Design the bend relief for a single 4.5 mm PVC-jacketed cable where it leaves a small metal data plug. Measure from the plug's flat rear face, along the cable's axis.

- A brass crimp sleeve, 5.9 mm across, comes out through a 6.0 mm hole and ends 2.5 mm behind the face. A groove 0.25 mm deep runs round it from 0.3 to 2.1 mm, with sloping flanks and a 0.6 mm floor.
- The sleeve is fixed in the plug and takes the 90 N cable pull. The relief must stay on it when the cable is bent or tugged.
- A pull tab swings up underneath: stay within 8.2 mm across at the face and 7.5 mm at 9 mm behind it.
- The cable is bent in use, mostly up or down, to a radius of 30 mm at the least.
- Dry air, 0 to 70 °C.
- Yearly need: 200,000, four to a product.

Bending should begin gently behind the rigid sleeve, so the relief is a soft TPE sleeve moulded over both brass and cable. The TPE fills the groove in the brass, and that ring keeps the boot on.

It is 20 mm long. At the plug it measures 8 mm across, which covers the 6.0 mm hole. It tapers to 7 mm over the first 14 mm, because a straight 8 mm body would enter the tab's room. The tail then narrows to 5.8 mm, with a 0.65 mm wall.

Five grooves, each 1 mm wide, make it supple. They go down to 5.9 mm across and leave 0.7 mm over the cable. The first starts 0.7 mm past the sleeve's end. Two spines, 1.2 mm wide, join the ribs at the left and right. They lie near the neutral axis when the cable bends up or down, so they hardly stiffen it that way. The mould parts along them, and every groove opens toward a mould half.

CAD program (CadQuery, mm):

```python
"""SFP boot. The plug's rear face lies at y = 58, the cable runs toward +y along the y axis, and z points up."""

import cadquery as cq

CABLE_D = 4.5
CRIMP_L = 1.8
S_W = 13.55
S_LEN = 58
S_BOOT = [(4, S_LEN), (3.5, 72), (3, 74), (2.9, 78)]  # radius, y
GROOVES, GROOVE_Y, GROOVE_PITCH, GROOVE_W, GROOVE_R, SPINE = 5, 61.2, 2.3, 1, 2.95, 1.2
SLEEVE_D = 5.9
SLEEVE_END = 60.5
S_CRIMPS = (51, 53.4, 59.2)
S_CRIMP_DEEP = 0.25


def crimped(d, crimps, deep):
    """The (radius, y) corners of crimped rings in a wall that is d across."""
    return [(d / 2 - sunk, y + k * CRIMP_L / 6) for y in crimps for k, sunk in ((-3, 0), (-1, deep), (1, deep), (3, 0))]


boot = (
    cq.Workplane("XY")
    .polyline([(SLEEVE_D / 2, S_LEN), *S_BOOT, (CABLE_D / 2, S_BOOT[-1][1]), (CABLE_D / 2, SLEEVE_END), (SLEEVE_D / 2, SLEEVE_END),
               *crimped(SLEEVE_D, S_CRIMPS[-1:], S_CRIMP_DEEP)[::-1]])
    .close()
    .revolve(360, (0, 0, 0), (0, 1, 0))
)
for k in range(GROOVES):
    plane = cq.Workplane("XZ", origin=(0, GROOVE_Y + k * GROOVE_PITCH, 0))
    spine = plane.rect(2 * S_W, SPINE).extrude(-GROOVE_W)
    groove = plane.circle(S_W / 2).circle(GROOVE_R).extrude(-GROOVE_W).cut(spine)
    boot = boot.cut(groove)

result = boot
```
